Between a gearbox's neck and its servo motor, 37.5 mm apart face to face, sits the piece to be designed. At the front it centres on the last 8 mm of the Ø102 neck, whose end has four M6 threads on an 83 mm circle and a Ø4 dowel 47 mm from the axis, midway between two threads and standing out 5 mm. At the rear comes a 100 mm flange with a Ø95 h7 spigot and four 7 mm holes on a 115 mm circle, and 69 N·m of reaction. Inside turns a shaft clamp, 69 mm across its screw head, over which the piece must slide; the clamp's hub centres the motor. Its M8 screw lies crosswise, 21.5 mm off the axis and 10.5 mm behind the neck's end, and is tightened from outside. A later version from the same blank must suit a 130 mm flange with holes on 145 mm. Keep it light; 2,000 a year.

One blank has to serve two motor flanges, so the outline is 130 mm square, milled from a sawn block of aluminium 6061-T6. Both registers are turned afterwards.

The front register is a close Ø102 on the neck. Behind it a web 6 mm thick takes the four M6 screws. Its Ø71 bore slides over the clamp's 69 mm sweep with 1 mm to spare all round, and the room beyond opens to Ø88.

The motor register is deliberately loose, 0.07 mm over Ø95 and 10 mm deep. The hub already centres the motor, and a tight spigot would fight it. The four M6 threads are 12 mm deep, twice their diameter, as suits aluminium.

A Ø13.5 hole in one side lets a hex key reach the clamp screw. It is cut last. Left open, it would let a finger reach the turning clamp, whose screw head passes 34 mm behind the side face. So a rubber plug for a Ø13.5 hole, at most 20 mm long so that it stays within the wall, goes on the parts list and is pressed in flush before the motor runs. It comes out only to reach the screw, with the motor's supply locked off. The dowel hole is 0.1 mm over size, because the dowel only clocks the piece.

The model, in CadQuery:

```python
"""Motor adapter. The one piece that changes with the motor's flange; z = 0 is its front face, 8 mm before the neck's end.
Stations count along the axis from the tip of the gearbox's output shaft."""

from math import cos, radians, sin, tan
import cadquery as cq

ADAPTER_FACE = 167
MOTOR_FACE = 212.5
NECK_D = 102
ADAPTER_SQUARE, ADAPTER_D = 130, 165
ACCESS_D, ACCESS_OFFSET, CLAMP_AT = 13.5, 22, 185.5  # side hole for the clamp screw's key; a rubber plug shuts it before the motor runs
REGISTER_D, REGISTER_L = 95 + 0.072, 10  # 95 E8: the hub is clamped first and centres the motor, whose screws are tightened last
MOTOR_PCD, MOTOR_THREAD, MOTOR_THREAD_L, MOTOR_DRILL_L = 115, 6, 12, 16
EDGE = 0.3
LEAD = 0.5
ROOT_R = 0.4
TAP_DRILL = {4: 3.3, 5: 4.2, 6: 5, 8: 6.8, 12: 10.2}
CLEARANCE = {4: 4.5, 5: 5.5, 6: 6.6, 8: 9}
COUNTERBORE = {4: 8, 5: 10, 6: 11, 8: 14}
DRILL_POINT = 140
DOWEL_L = 10
DOWEL_HOLE = 4.1
NECK_END = ADAPTER_FACE + 8  # the neck is the adapter's spigot
ADAPTER_BORE, ADAPTER_ROOM = 71, 88  # the bore passes over the clamp screw's head
ADAPTER_SCREW = (6, 16)
ADAPTER_GRIP = 6
ADAPTER_SCREWS = [(41.5, angle) for angle in range(0, 360, 90)]
ADAPTER_DOWEL = (47, 45)
BREAK = ("C", EDGE)
LEAD_IN = ("C", LEAD)
ROOT = ("R", ROOT_R)


def drill_point(d):
    return d / 2 / tan(radians(DRILL_POINT / 2))


REGISTER_FLOOR = MOTOR_FACE - REGISTER_L
ADAPTER_OUTSIDE = [(ADAPTER_D, ADAPTER_FACE), (ADAPTER_D, MOTOR_FACE)]
ADAPTER_INSIDE = [
    (NECK_D, ADAPTER_FACE, BREAK), (NECK_D, NECK_END, ROOT), (ADAPTER_BORE, NECK_END, LEAD_IN), (ADAPTER_BORE, NECK_END + ADAPTER_GRIP, LEAD_IN),
    (ADAPTER_ROOM, NECK_END + ADAPTER_GRIP, ROOT), (ADAPTER_ROOM, REGISTER_FLOOR, LEAD_IN), (REGISTER_D, REGISTER_FLOOR, ROOT), (REGISTER_D, MOTOR_FACE, LEAD_IN)]


def polar(radius, angle):
    return radius * cos(radians(angle)), radius * sin(radians(angle))


def half_section(outside, inside, origin=0):
    """The sketch to revolve about Z, with the station `origin` at z = 0."""
    rows = outside + inside[::-1]
    corners = [cq.Vector(d / 2, z - origin) for d, z, *_ in rows]
    section = cq.Workplane("XZ").moveTo(corners[0].x, corners[0].y)
    for i in range(1, len(rows)):
        corner = corners[i]
        if len(rows[i]) == 2:
            section = section.lineTo(corner.x, corner.y)
            continue
        # the corners are square, so a fillet starts and ends its radius away from the corner
        kind, size = rows[i][2]
        start = corner + (corners[i - 1] - corner).normalized() * size
        end = corner + (corners[(i + 1) % len(rows)] - corner).normalized() * size
        section = section.lineTo(start.x, start.y)
        if kind == "C":
            section = section.lineTo(end.x, end.y)
        else:
            section = section.tangentArcPoint((end.x, end.y), relative=False)
    return section.close()


def blind_hole(d, depth, drill_d=None, drill_l=None):
    """Down from z = 0: a chamfered mouth, d to that depth, then the pilot drill with its point."""
    pilot = [(drill_d / 2, -depth), (drill_d / 2, -drill_l)] if drill_d else []
    points = [(0, 0), (d / 2 + EDGE, 0), (d / 2, -EDGE), (d / 2, -depth), *pilot]
    points.append((0, points[-1][1] - drill_point(drill_d or d)))
    return cq.Workplane("XZ").polyline(points).close().revolve(360, (0, 0, 0), (0, 1, 0))


def tapped_hole(d, depth, drill_l):
    return blind_hole(d, depth, TAP_DRILL[d], drill_l)


def spots(places, z):
    return [(*polar(*place), z) for place in places]


length, seat = MOTOR_FACE - ADAPTER_FACE, NECK_END - ADAPTER_FACE
motor_hole = tapped_hole(MOTOR_THREAD, MOTOR_THREAD_L, MOTOR_DRILL_L)
clocking_hole = blind_hole(DOWEL_HOLE, DOWEL_L / 2 + LEAD).rotate((0, 0, 0), (1, 0, 0), 180)

adapter = (
    half_section(ADAPTER_OUTSIDE, ADAPTER_INSIDE, ADAPTER_FACE)
    .revolve(360, (0, 0, 0), (0, 1, 0))
    .intersect(cq.Workplane("XY").box(ADAPTER_SQUARE, ADAPTER_SQUARE, length, centered=(True, True, False)))
)

screws = cq.Workplane("XY").pushPoints(spots(ADAPTER_SCREWS, seat + ADAPTER_GRIP))
adapter = adapter.cut(screws.circle(COUNTERBORE[ADAPTER_SCREW[0]] / 2).extrude(length))
adapter = adapter.cut(screws.circle(CLEARANCE[ADAPTER_SCREW[0]] / 2).extrude(-ADAPTER_GRIP))

for spot in spots([(MOTOR_PCD / 2, angle) for angle in range(45, 360, 90)], length):
    adapter = adapter.cut(motor_hole.translate(spot))
for spot in spots([ADAPTER_DOWEL], seat):
    adapter = adapter.cut(clocking_hole.translate(spot))

access = (
    cq.Workplane("YZ")
    .moveTo(ACCESS_OFFSET, CLAMP_AT - ADAPTER_FACE)
    .circle(ACCESS_D / 2)
    .extrude(-ADAPTER_SQUARE / 2)
)
adapter = adapter.cut(access)

result = adapter
```
